A toy car's ornamental steering wheel, 42 mm across, is carried on two parallel column beams, and this piece ties the beams together and holds the wheel. From its centre, the beams' pegs come from below at x = -7 and 7 mm, and the wheel's two pins come from above at x = -14 and 14 mm; all are 4.04 mm across and reach in 3 mm, and none may stick out on the far side. Children assemble it by hand and may push on the wheel's rim with about 10 N, 21 mm from the centre. We build 50,000 cars a year, with one in each.

Pegs that reach in 3 mm and may not stick out set the thickness at 3 mm. Five 4 mm holes at 7 mm pitch take both pairs and leave the middle one free, so the strip is 38 mm long. It is 14 mm wide.

With 10 N on the rim, the load acts 14 mm outside the nearer beam's peg, which gives 140 N mm. The section through that hole has a modulus of about 10 mm³, so the stress is 14 MPa, well within ABS.

It is injection moulded. Each face is sunk only 0.4 mm between the rings and the rim, because a deeper field would take too much from so thin a piece. One end has a notch 4 mm wide and 0.5 mm deep; the gate is at the other, plain end.

The part in OpenSCAD (millimetres):

```openscad
// Strip 5.

$fn = 96;

PITCH = 7;
MARGIN = 5;  // last hole to edge
HOLE = 4;
RING_WALL = 1.2;  // wall round each hole and along the edge
CORNER = 0.5;
LEAD_IN = 0.3;
STRIP = 3;
STRIP_W = 14;
STRIP_RECESS = 0.4;
END_NOTCH_W = 4;  // in one end of a strip
END_NOTCH = 0.5;
SIDES = [1, -1];  // the upper face, then the lower
eps = 0.01;

// Places along a row of holes, about its middle.
function stations(count) = [for (k = [0 : count - 1]) (k - (count - 1) / 2) * PITCH];

function span(count) = (count - 1) * PITCH + 2 * MARGIN;

// A through hole about its middle, with a lead-in at both mouths.
module bore(d, length) {
    r = d / 2;
    h = length / 2;
    mouth = r + LEAD_IN + eps;
    rotate_extrude()
        polygon([
            [0, -h - eps], [mouth, -h - eps], [r, LEAD_IN - h],
            [r, h - LEAD_IN], [mouth, h + eps], [0, h + eps]
        ]);
}

module outline(length, width) {
    offset(r = CORNER)
        offset(delta = -CORNER)
            square([length, width], center = true);
}

module field(length, width, holes) {
    difference() {
        offset(delta = -RING_WALL)
            square([length, width], center = true);
        for (x = holes)
            translate([x, 0])
                circle(HOLE / 2 + RING_WALL);
    }
}

// A slab with a recessed field on both faces and a ring round each hole.
module block(length, width, holes, thick, recess) {
    difference() {
        linear_extrude(thick, center = true)
            outline(length, width);
        for (s = SIDES)
            translate([0, 0, s * thick / 2])
                linear_extrude(2 * recess, center = true)
                    field(length, width, holes);
        for (x = holes)
            translate([x, 0, 0])
                bore(HOLE, thick);
    }
}

count = 5;

difference() {
    block(span(count), STRIP_W, stations(count), STRIP, STRIP_RECESS);
    translate([span(count) / 2, 0, 0])
        cube([2 * END_NOTCH, END_NOTCH_W, STRIP + 2 * eps], center = true);
}
```
